Under the gas tank of a four-bay switchgear unit runs a channel that leads fault gas out through a slotted rear cover. At each joint between two bays something must tie the channel's front wall, floor and cover together. Measure x from the joint, y back from the cabinet's front, z up from the ground.

- Front wall: rear face at y 396. Floor: top at z 26.
- Rear cover: inner face at y 786, with 4.9 mm holes at x 15, z 60, 260 and 460. It goes on last, from behind.
- Both walls have 2 mm returns on the floor and at z 493 to 495. They reach back to y 420 and forward to y 762.
- A 140 mm disc in one bay bursts at about 2 bar. Its gas must reach the vents of all bays. Thrust: 0.2 × 15,400 mm² = 3.1 kN.
- Indoors, with possible condensation.
- Quantity: 600 a year.

This is a tie that must hardly obstruct the gas. I make it a channel of 2 mm galvanised sheet, laser cut and folded, with 26 mm flanges against the front wall and the cover and a third on the floor. The front and floor flanges are spot-welded in place before the cover goes on.

The window is 290 × 350 mm with 30 mm corners, about 6.5 times the disc's opening, so gas from the faulty bay can spread to the vents of the others. At least 45 mm of web remains all round it.

The upright flanges run from z 40 to 481 and so stay 12 mm clear of the walls' returns. The floor flange runs from y 427 to 755, 7 mm clear of them at each end.

Three 4.9 mm holes in the rear flange take blind rivets, which are set from outside once the cover is on. If one rib took the whole 3.1 kN, each rivet's share would be about 1 kN. But the web pulls 14 mm to one side of the rivets and the flange's edge bears 11 mm to the other, so a rivet can carry up to 1.03 × 25 / 11 = 2.3 kN. A 4.8 mm steel blind rivet holds about 3 kN, so the rivets must be steel, not aluminium. How far the flange bends in a real fault is to be tested.

The part in build123d (millimetres):

```python
"""Channel rib. Ties the channel's front wall, floor and rear cover together between two bays; the gas passes its window"""

import math
from build123d import *

def polar(radius, angle, about=(0, 0)):
    return (about[0] + radius * math.cos(math.radians(angle)), about[1] + radius * math.sin(math.radians(angle)))


def offset_to(spot, origin):
    return (spot[0] - origin[0], spot[1] - origin[1], *spot[2:])


def heading(start, end):
    return math.degrees(math.atan2(end[1] - start[1], end[0] - start[0]))


ORIGIN = (0, 0)
SHEET, RELIEF, TAB = 2, 5, 26
BEND_RADIUS = {0.8: 0.8, 1: 1, 2: 2, 3: 4, 4: 5, 5: 7, 8: 10}  # by thickness
TAB_INSET = 14
CHANNEL_WINDOW, CHANNEL_RIVETS = (290, 350), [(15, z) for z in (60, 260, 460)]
RIVET_HOLE = 4.9
FLOOR_Z = 26
TANK_REAR = 788
TANK_FLOOR = 495
STEP_Y = 392
PLANES = {"x": (Plane.YZ, 1), "y": (Plane.XZ, -1), "z": (Plane.XY, 1)}


def poly(*corners, origin=ORIGIN):
    """An outline through corners (u, v), or (u, v, radius) where they are rounded."""
    corners = [offset_to(c, origin) for c in corners]
    with BuildSketch() as outline:
        Polygon(*[c[:2] for c in corners], align=None)
        for corner in corners:
            if len(corner) > 2 and corner[2]:
                fillet(outline.vertices().sort_by_distance((*corner[:2], 0))[0], corner[2])
    return outline.sketch


def box(u0, u1, v0, v1, radius=0):
    return poly((u0, v0, radius), (u1, v0, radius), (u1, v1, radius), (u0, v1, radius))


def rect(width, height, at=ORIGIN, radius=0):
    return box(at[0] - width / 2, at[0] + width / 2, at[1] - height / 2, at[1] + height / 2, radius)


def discs(diameter, *spots, origin=ORIGIN):
    with BuildSketch() as outline:
        with Locations(*[offset_to(s, origin) for s in spots or [origin]]):
            Circle(diameter / 2)
    return outline.sketch


def pad(axis, start, end, *outlines, less=(), mode=Mode.ADD):
    """Sketches outlines square to the axis (x: y, z; y: x, z; z: x, y) and extrudes them from start to end."""
    plane, way = PLANES[axis]
    with BuildSketch(plane.offset(way * start)) as section:
        add(outlines)
        if less:
            add(less, mode=Mode.SUBTRACT)
    extrude(section.sketch, amount=way * (end - start), dir=plane.z_dir, mode=mode)


def cut(axis, start, end, *outlines, less=()):
    pad(axis, start, end, *outlines, less=less, mode=Mode.SUBTRACT)


def bent(points, thick, radius):
    """The corners of a sheet's section. The points lie on the face that is outside the first bend."""
    ways = [heading(a, b) for a, b in zip(points, points[1:])]
    turns = [0, *[(b - a + 180) % 360 - 180 for a, b in zip(ways, ways[1:])], 0]
    side, near, far = math.copysign(1, turns[1]), [], []
    for point, way, turn in zip(points, [ways[0], *ways], turns):
        outer = turn * side > 0
        near.append((*point, turn and radius + thick * outer))
        far.append((*polar(thick / math.cos(math.radians(turn / 2)), way + turn / 2 + 90 * side, point), turn and radius + thick * (not outer)))
    return [*near, *far[::-1]]


def fold(axis, start, end, *points, thick=SHEET):
    """Folded sheet, seen along the axis."""
    pad(axis, start, end, poly(*bent(points, thick, BEND_RADIUS[thick])))


front, rear = STEP_Y + 2 * SHEET, TANK_REAR - SHEET
with BuildPart() as rib:
    fold("z", FLOOR_Z + TAB_INSET, TANK_FLOOR - TAB_INSET, (TAB, front), (0, front), (0, rear), (TAB, rear))
    fold("y", front + TAB + RELIEF, rear - TAB - RELIEF, (0, FLOOR_Z + TAB), (0, FLOOR_Z), (TAB, FLOOR_Z))
    cut("x", 0, SHEET, rect(*CHANNEL_WINDOW, ((front + rear) / 2, (FLOOR_Z + TANK_FLOOR) / 2), 30))
    cut("y", rear - SHEET, rear, discs(RIVET_HOLE, *CHANNEL_RIVETS))

result = rib.part
```
